This plate frames one key and two lamps on top of an outdoor mower and carries their circuit board. Heights are from the mower's skin at the keypad's centre, which curves with radii of 380 mm lengthwise and 140 mm across. The plate sits in an oval recess, 62.6 x 32.6 mm at its floor 3.3 mm down, with walls that open by 11 degrees. An opening of 55 x 25 mm in that floor lets the board through. The silicone key is an oval of 26 x 20 mm, with a foot of 29 x 23 mm that is 4.7 mm thick and needs 0.7 mm of squeeze against the board to seal. The board is an oval of 53 x 23 mm, its top 7.2 mm down, with holes for 2.2 mm screws at (18.5, 5) and (-18.5, -5) and lamps at 21.5 mm either side of the centre. The switch takes 4 N. Yearly need: 8,000.

The plate must locate key and board, seal the key and let the lamps be seen, all without holes for rain. I mould it in polycarbonate, which is tough and lets light through where it is thin.

Its underside lies 3.2 mm below the skin. That leaves 4.0 mm above the board, so the key's 4.7 mm foot is squeezed by 0.7 mm. Two posts reach down to the board and take its screws in 1.7 mm pilot holes. The key's hole is 26.4 x 20.4 mm at its narrow end, so the key moves freely while its foot can't pass.

Over each lamp, a sink from above and a pocket from below leave a closed window 1.1 mm thick. The top follows the skin's two curves and stands 0.4 mm proud. The lower edge tapers with the recess, with about 0.2 mm of room all round, and the rim of the underside lies 0.1 mm above the recess floor, which leaves room for the adhesive.

The part in CadQuery (millimetres):

```python
"""Keypad plate."""

import math
import cadquery as cq

KEYPAD_TILT = 9
KEYPAD_PROUD = 0.4
KEYPAD_L, KEYPAD_W, KEY_L, KEY_W, LAMP_X = 63, 33, 26, 20, 21.5
KEYPAD_FLOOR = -3.2
KEYPAD_BOARD_Z = -7.2
KEYPAD_SCREWS = [(18.5, 5), (-18.5, -5)]
KEYPAD_PARTING = -1.8
DRAFT = 0.6
PILOT_2 = 1.7


def tan(degrees):
    return math.tan(math.radians(degrees))


def taper(radius, z0, z1, draft=DRAFT):
    """A round post or core pin that has this radius at z0 and widens toward z1."""
    return turned([(0, z0), (radius, z0), (radius + abs(z1 - z0) * tan(draft), z1), (0, z1)])


def turned(outline):
    """The solid of revolution of an outline in radius and height."""
    return cq.Workplane("XZ").polyline(outline).close().revolve(360, (0, 0), (0, 1))


def oval(length, width, z0, z1, draft):
    """An oval of this size at z0, which widens toward z1."""
    more = abs(z1 - z0) * tan(draft)
    return (
        cq.Workplane("XY", origin=(0, 0, z0))
        .ellipse(length / 2, width / 2)
        .workplane(offset=z1 - z0)
        .ellipse(length / 2 + more, width / 2 + more)
        .loft()
    )


def crown(lengthwise, across, half_width, arc):
    """A solid whose top, at the origin, is curved by these two radii."""
    lean = math.asin(half_width / across)
    fall = across * (1 - math.cos(lean))
    reach = 4 / 3 * across * math.tan(lean / 2)
    y, z = half_width - reach * math.cos(lean), reach * math.sin(lean) - fall
    return (
        cq.Workplane("YZ")
        .bezier([(-half_width, -fall), (-y, z), (y, z), (half_width, -fall)])
        .lineTo(half_width, -25)
        .lineTo(-half_width, -25)
        .close()
        .revolve(arc, (0, -lengthwise), (1, -lengthwise))
        .rotate((0, 0, -lengthwise), (0, 1, -lengthwise), -arc / 2)
    )


def keypad_crown(lift):
    """The skin round a keypad, lifted."""
    return crown(380, 140, 36, 18).translate((0, 0, lift))


def keypad_sinks():
    """The key's hole, and the two lamp windows: thin places that the light shines through."""
    return [
        oval(KEY_L + 0.4, KEY_W + 0.4, KEYPAD_FLOOR - 1, 2, 1.5),
        *[taper(2.4, -0.6, 2, 10).translate((x, 0, 0)) for x in (-LAMP_X, LAMP_X)],
    ]


def make_keypad_plate():
    plate = (
        oval(KEYPAD_L - 0.7, KEYPAD_W - 0.7, KEYPAD_FLOOR, KEYPAD_PARTING, KEYPAD_TILT + 2)
        .faces(">Z")
        .wires()
        .toPending()
        .extrude(3)
        .intersect(keypad_crown(KEYPAD_PROUD))
    )
    for sink in keypad_sinks():
        plate = plate.cut(sink)
    for x in (-LAMP_X, LAMP_X):
        plate = plate.cut(taper(1.8, -1.7, KEYPAD_FLOOR - 1, 3).translate((x, 0, 0)))
    for x, y in KEYPAD_SCREWS:
        plate = plate.union(taper(2.2, KEYPAD_BOARD_Z, KEYPAD_FLOOR, 1).translate((x, y, 0)))
        plate = plate.cut(taper(PILOT_2 / 2, -1.6, KEYPAD_BOARD_Z, 0.3).translate((x, y, 0)))
    return plate


result = make_keypad_plate()
```
